- A small ornament that finishes the crown of a lamp's wire cage.
- It is welded on top of an arched bar, 8 mm thick, whose outside is curved to a radius of 50.8 mm. It lies in the arch's plane.
- Ribs meet the arch's sides 7.5 mm either side of the crown's centre; the ornament should continue their lines upward.
- It may rise up to 30 mm above the crown.
- As the highest point it can catch a 30 N knock from any side.
- It is plated with the cage to look like aged brass, and lives in damp rooms.

To carry on the lines of the ribs, the ornament needs two legs 15 mm apart, and a plain U joins them. It is bent from flat S235 bar, which welds to the cage and takes the same plating.

The bar is 3 mm deep in the plane of the bend and 4 mm thick across it. The inside radius is 6 mm, twice the depth, so the bar bends over a form without cracking. The 4 mm thickness leaves 2 mm of the arch on each side for the weld.

The U stands 15 mm high. A 30 N knock across it bends two legs of 8 mm³ each: 30 × 15 / 16 = 28 MPa, far below S235's yield.

The ends are cropped square. On the curved crown each leg touches at its inner edge and stands less than 0.5 mm off at its outer edge, which the weld fills. No shaped cut is needed.

The part in CadQuery (millimetres):

```python
"""Loop."""

import cadquery as cq

RIB_X = 7.5
LOOP_W, LOOP_T, LOOP_H = 3, 4, 15
LOOP_LEG = LOOP_H - RIB_X - LOOP_W / 2
radius = RIB_X
leg = LOOP_LEG
width = LOOP_W
thickness = LOOP_T

outer = radius + width / 2
inner = radius - width / 2

result = (
    cq.Workplane("XZ")
    .moveTo(outer, 0)
    .lineTo(outer, leg)
    .threePointArc((0, leg + outer), (-outer, leg))
    .lineTo(-outer, 0)
    .lineTo(-inner, 0)
    .lineTo(-inner, leg)
    .threePointArc((0, leg + inner), (inner, leg))
    .lineTo(inner, 0)
    .close()
    .extrude(thickness / 2, both=True)
)
```
